Inside our turbine casing hangs a separate inner shell. Lugs at its split carry its weight and the gas torque. What it still needs is a pin at the top and one at the bottom that keep it central sideways, yet let it grow. Both pins are alike, 24 a year.

Depths are from the flat boss on the outside of the casing. The boss is 320 mm across and has three M20 threads on a 170 mm circle. A 100 mm bore leads from it through the wall, which ends at 150 mm. The shell's pocket starts at 160 mm and has its floor at 280 mm. It measures 100 mm across the shaft and 106 mm along it. When hot, the shell comes up to 10 mm nearer.

The pin must go in from outside with the casing shut, and it must close the bore. Cooling air at up to 23 bar and 480 °C stands behind it.

The pin has to fit closely across the shaft and leave every other direction free. A plain round shank does that, because the shell's pocket is 6 mm longer than it is wide. I turn the pin from 42CrMo4.

The shank is 99.8 mm thick, so it slides in the 100 mm bore and holds the shell to within 0.2 mm. It is 270 mm long. That puts 110 mm of it in the pocket and leaves 10 mm to the floor, which is just what the shell's growth takes up. A longer pin would be pressed outward. An 8 mm taper at the tip finds the pocket, which can't be seen from outside.

A head 215 mm across and 30 mm thick covers the bore and takes the three bolts. The air pushes on the shank with 2.3 MPa x 7,850 mm² = 18 kN, or 6 kN for each M20.

CAD program (FreeCAD, mm):

```python
"""Shell pin."""

import FreeCAD as App
import Part
from FreeCAD import Vector

CLEARANCE = {12: 13.5, 16: 17.5, 20: 22, 24: 26, 27: 30, 30: 33, 36: 39, 42: 45, 48: 52, 56: 62, 64: 70, 72: 78}  # ISO 273 medium


def spaced(count, first=None):
    """Even angles in degrees round the pin's axis, from half a step on unless the first is given."""
    return [(180 / count if first is None else first) + 360 * k / count for k in range(count)]


def circle_of(d, count, z=0, first=None):
    return [App.Rotation(Vector(0, 0, 1), a).multVec(Vector(d / 2, 0, z)) for a in spaced(count, first)]


SHELL_PIN_D, SHELL_PIN_L, SHELL_PIN_HEAD = 100, 270, (215, 30)


def headed_pin(d, length, head):
    """The section (radius, z) of a pin with a lead-in, hanging from its head."""
    r, head_r, top = d / 2, head[0] / 2, head[1]
    return [(0, -length), (r - 3, -length), (r, 8 - length), (r, 0), (head_r, 0), (head_r, top - 2), (head_r - 2, top), (0, top)]


SHELL_PIN_SECTION = headed_pin(SHELL_PIN_D - 0.2, SHELL_PIN_L, SHELL_PIN_HEAD)

points = [Vector(r, 0, z) for r, z in SHELL_PIN_SECTION]
section = Part.Face(Part.makePolygon(points + points[:1]))
pin = section.revolve(Vector(0, 0, 0), Vector(0, 0, 1), 360)

grip = SHELL_PIN_HEAD[1]
holes = [Part.makeCylinder(CLEARANCE[20] / 2, grip, spot, Vector(0, 0, -1)) for spot in circle_of(170, 3, grip)]

result = pin.cut(holes)
Part.show(result)
```
